- The upright pin about which a delivery robot's steered wheel turns.
- Datum: upper face of the fork's lower leg; z up.
- Fork: lower leg 6.35 mm thick with a 10.2 mm hole; upper leg from z 57.2 to 63.55, with a 16 mm hole. The fork's opening varies by ±1 mm and must not be squeezed.
- Between the legs: two dry bushes of 16 mm bore, centred about 19 mm either side of the middle. The pin turns in them with the fork.
- Load: a 3 kN kerb blow, shared equally by the two legs.
- The pin must be fitted from above, and can't be allowed to drop out if its fixing loosens.
- Road spray, no greasing.
- 20 a year.

Clamping both legs would squeeze the fork onto its bushes. So the pin is clamped to the lower leg alone: a shoulder sits on that leg, and an M10 thread with a lock nut pulls it down. From shoulder to head it measures 65 mm, which leaves 1.45 mm above the upper leg, more than the fork's scatter. If the nut comes off, the shoulder still rests on the lower leg and can't pass its 10.2 mm hole, so the pin can't drop out.

The bushes set the 15.95 mm diameter. A kerb blow bends the pin with 1.5 kN × 12.8 mm = 19 N m, only 48 MPa. The thread decides the steel: 30 N m of tightening pulls with 15 kN on 58 mm², about 260 MPa before torsion. Mild steel would yield, so I take 42CrMo4 bar, bought quenched and tempered.

It is turned in one piece. The 24 mm head is only 4 mm high and has two flats, 19 mm apart, for a spanner. Nickel plating keeps the running surface smooth in spray.

CAD program (CadQuery, mm):

```python
"""Kingpin."""

import cadquery as cq

PIN_D = 16
PIN_HEAD_D, PIN_HEAD_H, PIN_FLATS = 24, 4, 19
PIN_THREAD = 10  # leaves a shoulder of 98 mm2, which the nut presses with 150 MPa
KINGPIN = dict(d=PIN_D - 0.05, grip=65, nut=PIN_THREAD, tail=21, head=PIN_HEAD_D, flats=PIN_FLATS)


def pin_profile(d, grip, nut, tail, head, **_):
    """From the threaded tip to the head, whose underside is z = 0."""
    r, t, end, rim = d / 2, nut / 2, -grip - tail, head / 2
    return [
        (t - 1.2, end),
        (t, end + 1.2),
        (t, -grip),
        (r - 0.4, -grip),
        (r, 0.4 - grip),
        (r, 0),
        (rim, 0),
        (rim, PIN_HEAD_H - 0.5),
        (rim - 0.5, PIN_HEAD_H),
    ]


sizes = KINGPIN

profile = pin_profile(**sizes)
result = (
    cq.Workplane("XZ")
    .polyline([(0, profile[0][1]), *profile, (0, PIN_HEAD_H)])
    .close()
    .revolve(360, (0, 0, 0), (0, 1, 0))
    .intersect(cq.Workplane("XY").box(sizes["head"] + 2, sizes["flats"], 200))
)
```
